- Grips one flat pin of an appliance inlet and passes 10 A to a stranded copper core of 0.82 mm². Three per connector: 6,000,000 a year.
- Datum: the connector's face and the pin's centre. The pin is 2 mm thick (1.95 at least) and 4 high, and enters from the front.
- Metal stays at least 4 mm behind the face.
- Cavity 4.7 wide from 3.9 below centre to 1.2 above, and 2.5 wide from there to 2.5 above, for the pin. A groove 3.7 wide, with its roof 3.4 above centre, runs from 10.8 back to a cover at 17.0.
- Through the cover, to 19.5, the part passes over a tongue 2.3 wide whose top is 2.7 above centre. The slots beside it are 3.7 wide over all and reach down to 0.7 above centre.
- The core is joined behind 19.5, without solder, and sealed in PVC.
- Three together must hold against 10 N and release below 50 N, at a friction of 0.2 to 0.3.

Holding 10 N with six arms at a friction of 0.2 takes 8.3 N an arm. Phosphor bronze gives the spring; a progressive die folds it from 0.5 mm strip, and it is tinned.

The arms stand about 1.35 mm apart, so the pin spreads each by about 0.32 mm. An arm clamped at its root, 5.0 mm back, would reach 1.5 x 110,000 x 0.5 x 0.32 / 5.0² = 1,060 MPa and yield. The arms are therefore cut free of the roof, with a 1.4 mm radius at the relief, and the channel's sides bend with them. I estimate 9 N an arm, to be tested. On a 1.95 pin it is 8.3 N, with no margin.

Flared lips catch the pin 4.3 mm behind the face. The 6 mm channel fits between groove end and cover with 0.1 mm of play at each end. A shallower neck passes the cover and gathers into a crimp 3 mm wide and 4 long. Bend radii of 1 mm, two thicknesses, suit the strip.

The part in CadQuery (millimetres):

```python
"""Contact."""

import math
import cadquery as cq

CRIMP_L = 4
STRIP_T = 0.5
CONTACT_CRIMP_W = 3
STRANDS_W = 1.4
STRANDS_H = 0.65
TROUGH_R = 0.5
FOLD_R, CHANNEL_W, CHANNEL_X, FORK_X, ROOF_Z, LEG_H, NECK_LEG = 1, 2.5, -16.9, -10.9, 2.8, 5.5, 1
ARM_RELIEF, RELIEF_R, ROOT_X, WAIST_X, LIP_X, WAIST_GAP, LIP_GAP = 1.8, 1.4, -9.3, -5.7, -4.4, 1.25, 2.5
NECK_X = -20.5
CONTACT_CRIMP_X = -22
ARM = [(FORK_X, CHANNEL_W), (ROOT_X, CHANNEL_W), (WAIST_X, WAIST_GAP), (LIP_X, LIP_GAP)]
CONTACT_WIRE_Z = ROOF_Z - STRANDS_H / 2


def across(x, z=0):
    """The plane at x, with y to the right and z up."""
    return cq.Workplane("YZ", origin=(x, 0, z))


def channel(x, leg, room=CHANNEL_W, width=CHANNEL_W + 2 * STRIP_T, radius=FOLD_R):
    """A roof of strip with both sides folded down."""
    foot, fold = ROOF_Z - radius - leg, ROOF_Z - radius
    top, outer_r = ROOF_Z + STRIP_T, radius + STRIP_T
    inner, outer = room / 2, width / 2
    return (
        across(x)
        .moveTo(outer, foot)
        .lineTo(outer, fold)
        .tangentArcPoint((outer - outer_r, top), relative=False)
        .lineTo(outer_r - outer, top)
        .tangentArcPoint((-outer, fold), relative=False)
        .lineTo(-outer, foot)
        .lineTo(-inner, foot)
        .lineTo(-inner, fold)
        .tangentArcPoint((radius - inner, ROOF_Z), relative=False)
        .lineTo(inner - radius, ROOF_Z)
        .tangentArcPoint((inner, fold), relative=False)
        .lineTo(inner, foot)
        .close()
    )


def crimp(width):
    """Two wings folded over the strands."""
    half = STRANDS_H / 2 + STRIP_T
    side, wing = width / 2, width / 2 - half
    seam = math.sqrt(half**2 - wing**2)
    return (
        across(CONTACT_CRIMP_X, CONTACT_WIRE_Z)
        .moveTo(-side, 0)
        .lineTo(-side, half - STRIP_T)
        .tangentArcPoint((STRIP_T - side, half), relative=False)
        .lineTo(side - STRIP_T, half)
        .tangentArcPoint((side, half - STRIP_T), relative=False)
        .lineTo(side, 0)
        .threePointArc((wing, -half), (0, -seam))
        .threePointArc((-wing, -half), (-side, 0))
        .close()
        .moveTo(0, 0)
        .ellipse(STRANDS_W / 2, STRANDS_H / 2)
        .extrude(-CRIMP_L)
    )


def arm_side(offset):
    """The corners of an arm's side, at offset from its middle line."""
    points = [(x, (gap + STRIP_T) / 2) for x, gap in ARM]
    angles = [math.atan2(y1 - y0, x1 - x0) for (x0, y0), (x1, y1) in zip(points, points[1:])]
    corners = []
    for (x, y), a, b in zip(points, angles[:1] + angles, angles + angles[-1:]):
        reach, middle = offset / math.cos((b - a) / 2), (a + b) / 2
        corners.append((x - reach * math.sin(middle), y + reach * math.cos(middle)))
    return corners


def contact_front():
    """Spring arms with flared lips, the channel that carries them, and the neck."""
    arm_top = ROOF_Z - FOLD_R - ARM_RELIEF
    arm_h = LEG_H - ARM_RELIEF
    inside, outside = arm_side(-STRIP_T / 2), arm_side(STRIP_T / 2)

    def upright(point):
        return cq.selectors.NearestToPointSelector((*point, arm_top - arm_h / 2))

    arm = (
        cq.Workplane("XY", origin=(0, 0, arm_top))
        .polyline(inside + outside[::-1])
        .close()
        .extrude(-arm_h)
        .edges(upright(inside[1]) + upright(outside[2]))
        .fillet(FOLD_R)
        .edges(upright(outside[1]) + upright(inside[2]))
        .fillet(FOLD_R + STRIP_T)
    )
    return (
        channel(CHANNEL_X, LEG_H)
        .extrude(FORK_X - CHANNEL_X)
        .union(channel(NECK_X, NECK_LEG).extrude(CHANNEL_X - NECK_X))
        .union(arm)
        .union(arm.mirror("XZ"))
        .edges("|Y")
        .edges(cq.selectors.BoxSelector((FORK_X - 0.1, -CHANNEL_W, arm_top - 0.1), (FORK_X + 0.1, CHANNEL_W, arm_top + 0.1)))
        .fillet(RELIEF_R)
    )


def make_contact():
    # The crimp tool's bell mouth gathers the neck's sides into the closed barrel, so that 3 mm2 of metal run through
    throat = channel(CONTACT_CRIMP_X, STRANDS_H, STRANDS_W, CONTACT_CRIMP_W, TROUGH_R)
    mouth = cq.Solid.makeLoft([channel(NECK_X, NECK_LEG).val(), throat.val()])
    return contact_front().union(cq.Workplane(obj=mouth)).union(crimp(CONTACT_CRIMP_W))


result = make_contact()
```
